This part joins a child's running foot to the leg's receiver, which rests on a dome of 20 mm sphere radius, 31 mm across, and grips four faces flaring upward at 14° to 12 mm across flats at the top. Measured down from the flat top of the seat it stands on, there is a 12.5 mm bore to 12 mm deep, with a 1.5 mm chamfer at its mouth. An M8 class 10.9 bolt comes up that bore to 1 mm below the seat's top and pulls with 17 kN, at most 22. A 3 mm dowel, 10 mm ahead of the axis, stands 3 mm above the seat to set direction. Running brings 1,619 N and up to 84 N m, in rain and sweat, and 1,000 are made a year.

Between flaring faces and dome the neck is only 9.6 mm wide, too slim for an M8 thread. The thread therefore goes into a spigot below the dome, 12.4 mm across and 11.5 long, which stops 0.5 mm short of the bore's floor. The bolt enters it by 10.5 mm, and the tapping drill stops below the narrowest part of the neck.

The spigot's ring carries 17,000 / 70.5 = 241 MPa, or 312 with the tightest bolt, and more at its root. I chose 420 stainless, hardened and tempered to 32 HRC, with about 740 MPa of yield even at the soft end. The root radius is 1.5 mm, which the seat's 1.5 mm chamfer clears.

The body is turned and the four flanks are milled, with a 2.5 mm radius at the neck. Hardening moves the piece slightly, so spigot and dowel hole have 0.1 mm of play and need no grinding. The top's four corners are rounded 1 mm; the straight edges between them are only deburred.

CAD program (OpenSCAD, mm):

```openscad
// Pyramid.

$fn = 192;

PYRAMID_H = 14;
PYRAMID_FLATS = 12;
PYRAMID_SLOPE = 14;
PYRAMID_D = 15.4;
PYRAMID_EDGE = 1;
NECK_R = 2.5;
DOME_R = 20;
DOME_D = 31;
DOME_RIM = 0.5;
BORE_D = 12.5;  // in the seat and in the steel sleeve under it, which holds the bore's lower part
QUENCH_PLAY = 0.1;  // at the pyramid's spigot and dowel hole, which stay as hardened
SPIGOT_D = BORE_D - QUENCH_PLAY;  // pilots the seat and the sleeve
SPIGOT_L = 11.5;
SPIGOT_ROOT = 1.5;
LEAD_IN = 0.5;
CARBIDE_POINT = 140;
THREAD_D = 8;
THREAD_EDGE = 0.3;
THREAD_L = 15;
TAP_DRILL = 6.8;
TAP_DRILL_L = 17;
SEAT_T = 5;
DOWEL_D = 3;
DOWEL_L = 8;
DOWEL_X = 10;
DOWEL_UP = DOWEL_L - SEAT_T;  // the dowel is pressed in flush with the seat's underside, and stands this far above the seat's top
DOWEL_ROOM = 0.2;
CLOCK_HOLE = DOWEL_D + QUENCH_PLAY;  // under the dome
eps = 0.01;

DOME_Z = DOME_RIM - sqrt(pow(DOME_R, 2) - pow(DOME_D, 2) / 4);  // the sphere's centre, from the seat's top
NECK_Z = DOME_Z + sqrt(pow(DOME_R, 2) - pow(PYRAMID_D, 2) / 4) + NECK_R;
NECK_X = PYRAMID_FLATS / 2 - (PYRAMID_H - NECK_Z) * tan(PYRAMID_SLOPE) + NECK_R / cos(PYRAMID_SLOPE);

function arc(centre, r, from, to, steps = 24) =
    [for (i = [0:steps]) let (a = from + (to - from) * i / steps) centre + r * [cos(a), sin(a)]];

module half() {
    polygon(concat(
        arc([PYRAMID_D / 2 - PYRAMID_EDGE, PYRAMID_H - PYRAMID_EDGE], PYRAMID_EDGE, 0, 90),
        [
            [0, PYRAMID_H],
            [0, TAP_DRILL_L - SPIGOT_L + TAP_DRILL / 2 / tan(CARBIDE_POINT / 2)],
            [TAP_DRILL / 2, TAP_DRILL_L - SPIGOT_L],
            [TAP_DRILL / 2, THREAD_L - SPIGOT_L],
            [THREAD_D / 2, THREAD_L - SPIGOT_L],
            [THREAD_D / 2, THREAD_EDGE - SPIGOT_L],
            [THREAD_D / 2 + THREAD_EDGE, -SPIGOT_L],
            [SPIGOT_D / 2 - LEAD_IN, -SPIGOT_L],
            [SPIGOT_D / 2, LEAD_IN - SPIGOT_L]
        ],
        arc([SPIGOT_D / 2 + SPIGOT_ROOT, -SPIGOT_ROOT], SPIGOT_ROOT, 180, 90),
        [[DOME_D / 2, 0]],
        arc([0, DOME_Z], DOME_R, acos(DOME_D / 2 / DOME_R), acos(PYRAMID_D / 2 / DOME_R), 48)
    ));
}

module flank() {
    rotate([90, 0, 0])
        linear_extrude(2 * PYRAMID_D, center = true)
            translate([NECK_X, NECK_Z])
                rotate(90 - PYRAMID_SLOPE)
                    hull() {
                        circle(NECK_R);
                        translate([PYRAMID_H, 0]) circle(NECK_R);
                    }
}

// The bolt draws the dome down on the seat with 17 kN, which keeps it shut against a landing's moment.
// The receiver takes that moment as a couple between the dome and its set screws, which spares the neck
difference() {
    rotate_extrude() half();
    for (turn = [0:90:270])  // four flanks for the receiver's set screws
        rotate(turn) flank();
    translate([DOWEL_X, 0, -eps])
        cylinder(d = CLOCK_HOLE, h = DOWEL_UP + DOWEL_ROOM + eps);
}
```
